- Holds the free end of a rover's drive shaft on the outside of its tub, and keeps dirt off the bearing.
- Datum: the wall's outer face, z outward along the shaft.
- The 2 mm wall has a 12 mm hole for the shaft and three M4 threads on a 33 mm circle.
- The shaft's 6 mm journal ends at z 6 and runs in a 626 sealed bearing, 19 mm across and 6 wide, which starts at z 0.
- The gearhead fixes the shaft's position, which may lie up to 0.5 mm off the wall's hole.
- Radial load about 170 N at peak belt pull; 150 rpm.
- Splash and dust outside.
- 200 a year.

The shaft decides where this bearing sits, so the cup has to follow it and then stay put. Its three screw holes are 5 mm for M4 screws, which lets it float 0.5 mm any way. With the bearing pressed in, it slides onto the journal, centres itself and is then tightened. Three screws at about 2 kN each hold some 900 N by friction at 0.15, against 170 N.

It is a round part with one precise bore, so it is turned from 6061-T6 and anodised. The 19 mm seat is 6 mm deep. Behind it a 15 mm recess keeps the end wall 1.5 mm off the shaft and the inner ring. That end wall is closed and 2 mm thick, so no outer seal is needed.

The barrel is 24 mm across and the flange 42 mm. The 7.6 mm screw heads fit between barrel and rim even with the cup fully to one side.

The part in FreeCAD (millimetres):

```python
"""Bearing cup."""

import math

import FreeCAD as App
import Part
from FreeCAD import Vector

cup_bearing = (19, 6)
cup_d = 24
cup_h = 9.5
cup_flange = (42, 3)
cup_pcd = 33
cup_screw_hole = 5


def circle_of(diameter, count, start=0):
    angles = [math.radians(start + 360 * k / count) for k in range(count)]
    return [Vector(diameter / 2 * math.cos(a), diameter / 2 * math.sin(a), 0) for a in angles]


CUP_BOLTS = circle_of(cup_pcd, 3)
lead_in = 0.5
CUP_OUTSIDE = [(cup_d / 2 - lead_in, cup_h), (cup_d / 2, cup_h - lead_in), (cup_d / 2, cup_flange[1]), (cup_flange[0] / 2 - lead_in, cup_flange[1]), (cup_flange[0] / 2, cup_flange[1] - lead_in)]
CUP_BORE = [(cup_bearing[0] / 2 + lead_in, 0), (cup_bearing[0] / 2, lead_in), (cup_bearing[0] / 2, cup_bearing[1]), (cup_bearing[0] / 2 - 2, cup_bearing[1]), (cup_bearing[0] / 2 - 2, cup_bearing[1] + 1.5)]

profile = [(0, cup_h), *CUP_OUTSIDE, (cup_flange[0] / 2, 0), *CUP_BORE, (0, CUP_BORE[-1][1])]
points = [Vector(x, 0, z) for x, z in profile]
face = Part.Face(Part.makePolygon(points + [points[0]]))
cup = face.revolve(Vector(0, 0, 0), Vector(0, 0, 1), 360)

for p in CUP_BOLTS:
    cup = cup.cut(Part.makeCylinder(cup_screw_hole / 2, cup_h + 2, p - Vector(0, 0, 1)))

result = cup
Part.show(result)
```
